A robot's lid is held down by a claw that hooks over a pin. This part hangs under the lid and carries that pin. Depths are below the lid's mounting face.

- Mounting: two M4 x 10 screws come down through a 1.5 mm tube wall, 16 mm apart across the robot.
- Pin: bought, 5 x 24 mm, lying across the robot at depth 24.1.
- Claw: 3 mm thick. It swings in the fore-and-aft plane through the middle of the pin, and its back passes up to 9 mm above the pin's axis. The lid may sit a little to one side.
- The claw's hub begins at depth 35.6.
- The part drops through a slot 29.4 mm wide and 32.7 mm long.
- A Hall switch beside it, at depth 19, must sense a bought 5 x 2 mm magnet when the lid is down. Its face is 15.5 mm from the claw's plane.
- Pull: 300 N when someone tries the locked lid.
- Damp air. 12 a year.

The claw has to pass between two supports of the pin, so the part is a small fork. I saw it from 25.4 x 12.7 mm flat bar in 6061 and mill one slot. At 31.1 mm long it stays 4.5 mm above the claw's hub, and it has 2 mm to each side of the opening.

The slot is 9 mm wide, which leaves the claw 3 mm on either side for a lid that sits off centre. It ends 12 mm above the pin's axis, 3 mm over the claw's back. Each tine is 8.2 mm wide and holds the pin in a reamed press fit. At 300 N the pin bends over the 9 mm gap with 300 x 9 / 4 = 675 N mm, only 55 MPa.

The M4 threads in the top are 10 mm deep, one over each tine. The magnet sits in a shallow hole in the side at depth 17, which leaves 2.8 mm of air to the switch. Aluminium doesn't screen its field.

CAD program (FreeCAD, mm):

```python
"""Striker. A fork for the striker pin; z is the height above the ground, and the lid's mounting face is at z = 692.125."""

import FreeCAD as App
import Part
from FreeCAD import Vector


def pairs(x, y, z):
    return [Vector(-x, y, z), Vector(x, y, z)]


PITCH = {3: 0.5, 4: 0.7, 5: 0.8, 6: 1.0, 8: 1.25, 10: 1.5}  # ISO 261 coarse
CORE = {3: 2.5, 4: 3.3, 5: 4.2, 6: 5.0, 8: 6.8, 10: 8.5}  # tap drills
TIGHT = 0.02
WALL = 2
LID_TOP = 710
SPAR = 15.875
SPAR_FOOT = LID_TOP - WALL - SPAR
STRIKE_Z = 668
STRIKE_PIN = (5, 24)
STRIKER_W, STRIKER_T, STRIKER_FOOT, STRIKER_GAP, STRIKER_GAP_R, STRIKER_SCREW, STRIKER_THREAD = 25.4, 12.7, 661, (9, 680), 3.5, 8, 10
MAGNET, MAGNET_Z = (5, 2), 675  # in the striker, facing the lock sensor
DOWN = Vector(0, 0, -1)
INWARD = Vector(-1, 0, 0)


def holes(part, points, direction, d, depth):
    """Holes that go into the piece from the points along the direction."""
    for point in points:
        part = part.cut(Part.makeCylinder(d / 2, depth, point, direction))
    return part


def pointed_hole(part, point, direction, d, depth):
    """A blind hole that ends in the drill's point."""
    drill = Part.makeCylinder(d / 2, depth, point, direction)
    tip = Part.makeCone(d / 2, 0, 0.3 * d, point + direction * depth, direction)
    return part.cut(drill.fuse(tip))


def tapped(part, points, direction, m, depth):
    """Blind threads, drilled three pitches deeper."""
    part = holes(part, points, direction, m, depth)
    return holes(part, points, direction, CORE[m], depth + 3 * PITCH[m])


MAGNET_SEAT = Vector(STRIKER_W / 2, 0, MAGNET_Z)

part = Part.makeBox(STRIKER_W, STRIKER_T, SPAR_FOOT - STRIKER_FOOT, Vector(-STRIKER_W / 2, -STRIKER_T / 2, STRIKER_FOOT))

gap = Part.makeBox(
    STRIKER_GAP[0], 2 * STRIKER_T, 2 * STRIKER_W,
    Vector(-STRIKER_GAP[0] / 2, -STRIKER_T, STRIKER_GAP[1] - 2 * STRIKER_W),
)
top_edges = [e for e in gap.Edges if e.BoundBox.YLength > STRIKER_T and e.CenterOfMass.z > STRIKER_GAP[1] - 0.01]
part = part.cut(gap.makeFillet(STRIKER_GAP_R, top_edges))

part = holes(part, [Vector(STRIKER_W / 2, 0, STRIKE_Z)], INWARD, STRIKE_PIN[0] - TIGHT, STRIKER_W)
part = pointed_hole(part, MAGNET_SEAT, INWARD, MAGNET[0] + 0.1, MAGNET[1])
part = tapped(part, pairs(STRIKER_SCREW, 0, SPAR_FOOT), DOWN, 4, STRIKER_THREAD)

result = part.removeSplitter()
Part.show(result)
```
